A vibrating chute and a suction hood stand in front of an upright plate. This part carries both.

The datum lies on the plate's front face, midway between two M5 threads 37 mm apart. Distances run forward (y) and to the right (x).
- The top surface is 16 mm above the threads and adjusts by 2 mm up and down.
- Four rubber mounts, 8 mm across, with M3 studs: x = -29.5 at y = 55.5 and 86.5; x = 29.5 at y = 64 and 78.
- Hood bracket: M3 screws from below at x = 5.5 and 15.5, y = 30.
- A 16 mm pipe passes through at x = 11.4, y = 45, leaning sideways by 16°.
- A hand on the chute can put 100 N on the front mount.
- Dust; wet wiping.
- Ten a year.

I make this as one sheet with one bend: a deck for the mounts and a flange that hangs down the upright. 5052 bends without cracking, and laser cutting places every hole with no tooling.

The load sets the thickness. 100 N at 86.5 mm bends the flange where it is weakest, across the two screw slots, with 57 mm of metal left. At 3 mm thick that is 8,500 / 85.5 = 99 MPa, which the sheet bears. At 2 mm it would be about 225 MPa, beyond its yield.

The deck is 68 x 96 mm, so the outer mounts stand fully on it. The flange is 26 mm deep. Its slots are 5.5 mm wide with 4 mm of travel, for the height adjustment.

The leaning pipe needs an opening about 17.5 mm long: 16 / cos 16° plus its drift through the sheet. A 19 mm hole leaves it free. The part is anodised after bending.

The model, in build123d:

```python
"""Shelf. The origin lies on the upright's front face, level with the deck's top: 16 above the brief's datum. Forward is -y.
The constants give places in the whole machine, where the brief's datum is at (-180.5, 66, 181)."""

import math
from build123d import *

CLEAR = {2: 2.4, 3: 3.4, 4: 4.5, 5: 5.5, 6: 6.6}
UPRIGHT_Y = 66
CUP_Y = -5
LONG_LEG, SHORT_LEG = (-210, 15.5), (-151, 7)  # x, and distance from the chute's middle
SHELF_X, SHELF_W, SHELF_L, SHELF_TOP, SHELF_FLANGE = -180.5, 68, 96, 197, 26
SHELF_T = 3
SHELF_SCREW_X, SHELF_SCREW_Z, SHELF_SLOT_TRAVEL = 18.5, 181, 4
HOOD_X, HOOD_Y, HOOD_Z, HOOD_SLOPE = -160.5, -17, 249, 16
HOOD_DEPTH = 50
HOOD_PORT = (6.5, 38)
HOOD_PORT_DEPTH = 13.5
PIPE_D = 16
PIPE_L = 78
PIPE_MITRE = 37
PIPE_HOLE = 19
STAND_X = -170
STAND_T = 6
STAND_SCREW_X = 5
DOWN = (Align.CENTER, Align.CENTER, Align.MAX)
LEGS = [(x, CUP_Y + side * off) for x, off in (LONG_LEG, SHORT_LEG) for side in (-1, 1)]
STAND_Y = HOOD_Y + HOOD_DEPTH + STAND_T
STAND_SCREWS = [(STAND_X + side * STAND_SCREW_X, STAND_Y - STAND_T / 2) for side in (-1, 1)]
HOOD_PLACE = Pos(HOOD_X, HOOD_Y, HOOD_Z) * Rot(0, HOOD_SLOPE, 0)
PIPE_PLACE = HOOD_PLACE * Pos(*HOOD_PORT, HOOD_PORT_DEPTH - PIPE_D / 2 * math.tan(math.radians(PIPE_MITRE)) - PIPE_L) * Rot(0, 0, 90)
PIPE_IN_SHELF = Plane.XY.offset(SHELF_TOP - SHELF_T / 2).intersect(PIPE_PLACE.z_axis)


def rounded_outline(*corners):
    """A flat outline from corners (x, y) or (x, y, radius)."""
    with BuildSketch() as flat:
        Polygon(*[c[:2] for c in corners], align=None)
        for x, y, radius in [c for c in corners if len(c) == 3]:
            fillet(flat.vertices().sort_by_distance((x, y, 0))[0], radius)
    return flat.sketch


def holes(places, d, depth, on=Plane.XY):
    """Holes that go from the plane against its normal."""
    with Locations(*[on.location * Pos(*p) for p in places]):
        Cylinder(d / 2, depth, align=DOWN, mode=Mode.SUBTRACT)


def bent_angle(foot, leg, t):
    """Section of a sheet angle in y and z, bent at a radius of its thickness: its outer corner at the origin, the foot toward -y, the leg toward -z."""
    return Plane.YZ * rounded_outline((0, 0, 2 * t), (-foot, 0), (-foot, -t), (-t, -t, t), (-t, -leg), (0, -leg))


with BuildPart() as shelf:
    extrude(bent_angle(SHELF_L, SHELF_FLANGE, SHELF_T), SHELF_W / 2, both=True)
    holes([(x - SHELF_X, y - UPRIGHT_Y) for x, y in LEGS + STAND_SCREWS], CLEAR[3], SHELF_T)
    holes([(PIPE_IN_SHELF.X - SHELF_X, PIPE_IN_SHELF.Y - UPRIGHT_Y)], PIPE_HOLE, SHELF_T)
    with BuildSketch(Plane.XZ):
        with Locations(*[(side * SHELF_SCREW_X, SHELF_SCREW_Z - SHELF_TOP) for side in (-1, 1)]):
            SlotCenterToCenter(SHELF_SLOT_TRAVEL, CLEAR[5], rotation=90)
    extrude(amount=SHELF_T, mode=Mode.SUBTRACT)

result = shelf.part
```
